We need the lower of two flexible guides for a piezo lift stage, 500 a year. It lies flat between two 32 x 32 mm plates. Datum: its centre. The plates clamp it outside a cross-shaped opening: 21 x 21 mm, with arms 11 mm wide to y ±14.7 and 6.8 mm wide to x ±14.7. Two moving legs, 5 mm wide, stand on it from y ±7.4 to ±12.5, each with an M1.6 screw at (0, ±9.5). They travel 0.11 mm up and 0.12 mm down. The guide must hold them sideways against 2.4 N, yet add less than a tenth to the stage's 260 N/mm. A drive 28.4 mm long in x and 6 mm wide passes through its plane. M1.6 screws cross it at (±8, ±13.4) and on a 24 mm square, and 2 mm dowels at (13, -7) and (-13, 7). It must last 100 million strokes in vacuum, without lubricant.

Leaves that bend need no lubricant and have no friction. One 0.2 mm sheet of hard 301 strip holds the rim, two hubs and four leaves, laser cut in one go. Electropolishing then smooths the cut edges, where fatigue cracks would start.

Each leaf runs straight from a hub to the side of the opening at 34°, so the four form a diamond and take side forces along their length. At that angle they pass 1 mm beside the drive.

They are 1.8 mm wide and about 9.6 mm long. Four of them add 4 x 12EI/L³, or about 13 N/mm, a twentieth of the stage's stiffness. Bending at 0.12 mm is 3Etd/L², about 150 MPa; the slanting roots raise this, so they have 0.5 mm fillets. Dowel holes are 2.1 mm, so the sheet isn't forced out of flat.

CAD program (CadQuery, mm):

```python
"""Lower guide. The leaves run from a hub under each leg to the side walls, clear of the drive."""

import cadquery as cq

SIDE = 32
CORNER_R = 0.6
GUIDE_T = 0.2
BODY_SCREWS, MOUNT_HOLES = (16, 26.8), (24, 24)  # pitches; the outer four run through, for the user's M1.6 x 16 cap screws
ROOM, ROOM_W, BAY_W, WING_X, WING_W, ROOM_R = 29.4, 21, 11, 10.5, 6.8, 1.6  # cross-shaped room inside
DOWELS = [(13, -7), (-13, 7)]
DOWEL_IN_GUIDE = 2.1
CLEAR = 1.8
KEEL_W = 5
KEEL_L = 25
LEG_PITCH = 19
BOARD, ENCODER, SCALE, READ_GAP = (16, 4.8, 0.8), (3, 3, 1), (3, 2.8, 0.5), 0.7
RIB_T = 1
RIB_Y = -WING_W / 2 - RIB_T
BOARD_FACE_Y = RIB_Y - BOARD[2]
SCALE_Y = BOARD_FACE_Y - ENCODER[2] - READ_GAP - SCALE[2]
SET_BACK, LEAF_W, LEAF_R = 0.2, 1.8, 0.5
LOWER_LEAF = ((1.5, 11.2), -34, 12)
STEP_GAP = -2 * SCALE_Y


def corners(pitch):
    return [(sx * pitch[0] / 2, sy * pitch[1] / 2) for sx, sy in ((-1, -1), (1, -1), (1, 1), (-1, 1))]


LEGS = [(0, -LEG_PITCH / 2), (0, LEG_PITCH / 2)]


def rounded_plate(width, depth, radius):
    return cq.Workplane("XY").rect(width, depth).extrude(GUIDE_T).edges("|Z").fillet(radius)


def room_outline():
    """The room for the moving parts, with bays for the legs and wings for the drive."""
    return (
        rounded_plate(2 * WING_X, ROOM_W, ROOM_R)
        .union(rounded_plate(BAY_W, ROOM, ROOM_R))
        .union(rounded_plate(ROOM, WING_W, ROOM_R))
    )


def guide_sheet(hub_gap, start, angle, length):
    """A rim that the seam clamps, and four straight leaves, which take a side push or a tilt along their length."""
    hub = (
        cq.Workplane("XY")
        .box(KEEL_W / 2, (KEEL_L - hub_gap) / 2, GUIDE_T, centered=False)
        .translate((0, hub_gap / 2, 0))
    )
    leaf = (
        cq.Workplane("XY")
        .box(length, LEAF_W, GUIDE_T, centered=(False, True, False))
        .rotate((0, 0, 0), (0, 0, 1), angle)
        .translate((start[0], start[1], 0))
    )
    leaves = hub.union(leaf).mirror("YZ", union=True).mirror("XZ", union=True)

    guide = (
        rounded_plate(SIDE - 2 * SET_BACK, SIDE - 2 * SET_BACK, CORNER_R)
        .cut(room_outline())
        .union(leaves)
    )
    guide = guide.edges("|Z").filter(lambda e: e.distance(leaves.val()) < 0.01).fillet(LEAF_R)

    holes = (
        cq.Workplane("XY")
        .pushPoints(corners(BODY_SCREWS) + corners(MOUNT_HOLES) + LEGS)
        .circle(CLEAR / 2)
        .extrude(GUIDE_T)
    )
    dowel_holes = cq.Workplane("XY").pushPoints(DOWELS).circle(DOWEL_IN_GUIDE / 2).extrude(GUIDE_T)
    return guide.cut(holes).cut(dowel_holes)


result = guide_sheet(STEP_GAP, *LOWER_LEAF)
```
